On each driven wheel of a shop robot, a cap closes the wheel end of the bearing housing and keeps the bearings in. All distances are from the housing's outer face.

- The housing is 65 mm square, with a 42 mm bore. The outer bearing, a 6004-2RS with a rubber seal on either side, lies flush with its face.
- The bearing's inner ring, 27 mm across, turns with the axle, and so does a 26 mm spacer that passes outward through the cap.
- Four M5 screws on a 52 mm circle pass through cap and housing into the gearbox behind. Their heads are 5 mm high.
- The turning wheel's inner face lies 10 mm out.
- Side load from the wheel: up to 300 N along the axle.
- Thread and hair from shop floors must be kept away from the bearing.
- Quantity: 300 a year.

Thickness is a matter of the gap to the wheel. Of the 10 mm, the screw heads take 5 mm. A 4 mm plate leaves them 1 mm clear of the turning face, and 5 mm would leave nothing.

The hole has to clear the turning inner ring, 27 mm across, yet cover as much of the bearing as it can. At 28 mm it misses the ring by 0.5 mm and leaves a 1 mm gap round the spacer, which holds back most hair and thread but does not seal. A fine hair can still creep in along the spacer, and only the bearing's own rubber seal then keeps it from the balls. So the cap as drawn does not keep hair away from the bearing. A rubber V-ring for shafts of 24 to 27 mm must be added on the spacer, with its back against the wheel and its lip on the cap. Fitted, it takes 6 mm, which is what the 4 mm plate leaves of the 10 mm. Its lip needs a flat face 38 mm across, and the 8.5 mm wide screw heads leave 43.5 mm free between them.

The outside is 63 mm, just inside the 65 mm housing, and leaves 2.75 mm of metal outside the 5.5 mm screw holes. A side load of 300 N over four screws is small for 4 mm mild steel. The part is flat with plain holes, so it is laser-cut, tumbled and zinc-plated against rust.

The model, in FreeCAD:

```python
"""Bearing cap."""

import math
import FreeCAD as App
import Part
from FreeCAD import Vector

CLEAR = {2: 2.4, 3: 3.4, 4: 4.5, 5: 5.5, 6: 6.6, 8: 9}  # ISO 273 clearance holes
SPACER_D = 26
GEAR_PCD = 52
BEARING_CAP_D, BEARING_CAP_T = 63, 4


def circle(count, d, start=0):
    return [(d / 2 * math.cos(a), d / 2 * math.sin(a)) for a in (math.radians(start + 360 * k / count) for k in range(count))]


GEAR_HOLES = circle(4, GEAR_PCD, 45)
thickness = BEARING_CAP_T
holes = [(SPACER_D + 2, [(0, 0)]), (CLEAR[5], GEAR_HOLES)]

part = Part.makeCylinder(BEARING_CAP_D / 2, thickness)
for d, points in holes:
    for x, y in points:
        part = part.cut(Part.makeCylinder(d / 2, thickness, Vector(x, y, 0)))

result = part
Part.show(result)
```
